Plastic film, 180 mm wide, runs through a coating machine over idler rollers that it turns itself. Design the rotating body of such a roller.

- Datum: the middle of the film's width, on the roller's axis.
- The film's path is laid out for a roller 80 in diameter.
- The body turns on two bearings 6206 (30 x 62 x 16), on a fixed axle of 30.
- The bearings' inner rings lie between two abutments on the axle, 100.1 to each side of the datum. The bearings must keep slight end play.
- Film tension reaches 100 N, so a half wrap pulls with 200 N. Design for 240 N.
- Speed is up to 2 m/min, or 8 rpm. The film must start the roller without slipping.
- Some rollers touch a dried coating, so the surface must stay smooth and resist wear.
- 126 a year.

Because the film has to turn the roller, weight counts more than strength. The shell has a volume of about 510 cm³, which is 1.4 kg in aluminium 6061 and would be 4.0 kg in steel.

It is turned from tube, 80 mm outside and 200 long, so the film has 10 mm to spare at each edge. Between the axle's abutments that leaves 0.1 mm of play at each end.

Each end has a bearing seat 16 deep, so the bearing finishes flush. The 55 mm bore between them leaves a shoulder 3.5 mm high that touches only the outer ring. The outer rings turn with the shell under a load that stays still, and would creep in a loose seat. The seats are therefore 0.02 under 62, for a press fit.

Bending is negligible: 240 N x 184 / 4 = 11 N m on 39,000 mm³ is 0.3 N/mm².

The second seat is bored with the finished outside held in soft jaws, which keeps the roller running true. Hard anodising protects the surface from wear. The bearing seats are masked for it: a layer 0.05 thick grows by half its thickness, which would close each seat by 0.05. The press fit would then be 0.07 instead of 0.02, and could leave the bearings no clearance to turn freely.

CAD program (build123d, mm):

```python
"""Idler shell. Hard anodised, with the bearing seats masked.

The roller's axis is the Y axis, and the middle of the film's width is at y = 280.
"""

from build123d import *

WEB_Y = 280
ROLLER_D = 80
FACE = 200
FACE_0, FACE_1 = WEB_Y - FACE / 2, WEB_Y + FACE / 2
SEAT = 62
RING_W = 16
SEAT_FIT = 0.02
RING_BORE = 55
X = Vector(1, 0, 0)
Y = Vector(0, 1, 0)
CUT = Mode.SUBTRACT


def outline(corners):
    """A polygon through (u, v), or (u, v, radius) where the corner is round."""
    points = [corner[:2] for corner in corners]
    if sum(a[0] * b[1] - a[1] * b[0] for a, b in zip(points, points[1:] + points[:1])) < 0:
        points.reverse()
    with BuildSketch(mode=Mode.PRIVATE) as sketch:
        Polygon(*points, align=None)
        for u, v, radius in (corner for corner in corners if len(corner) == 3):
            fillet(sketch.vertices().sort_by_distance((u, v, 0))[0], radius)
    return sketch.sketch


def turned(axis, corners, mode=Mode.ADD):
    """Revolves the half section (diameter, station) or (diameter, station, radius) about an axis."""
    radial = Y if axis == X else X
    section = outline([(d / 2, *rest) for d, *rest in corners])
    revolve(section.moved(Plane((0, 0, 0), radial, radial.cross(axis)).location), Axis((0, 0, 0), axis), mode=mode)


def stepped(axis, start, steps, edge=0.5):
    """A shaft from start through rising steps of (diameter, end), chamfered at both ends."""
    corners, at = [], start
    for d, end in steps:
        corners += [(d, at), (d, end)]
        at = end
    first, last = steps[0][0], steps[-1][0]
    turned(axis, [(0, start), (first - 2 * edge, start), (first, start + edge), *corners[1:-1], (last, at - edge), (last - 2 * edge, at), (0, at)])


def bearing_seats(front, rear, seat):
    """Seats for two bearings 6206, which bear on the shoulders between them."""
    first, second = front + RING_W, rear - RING_W
    return [(0, front), (seat + 1, front), (seat, front + 0.5), (seat, first), (RING_BORE, first),
            (RING_BORE, second), (seat, second), (seat, rear - 0.5), (seat + 1, rear), (0, rear)]


d = ROLLER_D

with BuildPart() as shell:
    stepped(Y, FACE_0, [(d, FACE_1)], 1)
    turned(Y, bearing_seats(FACE_0, FACE_1, SEAT - SEAT_FIT), CUT)

result = shell.part
```
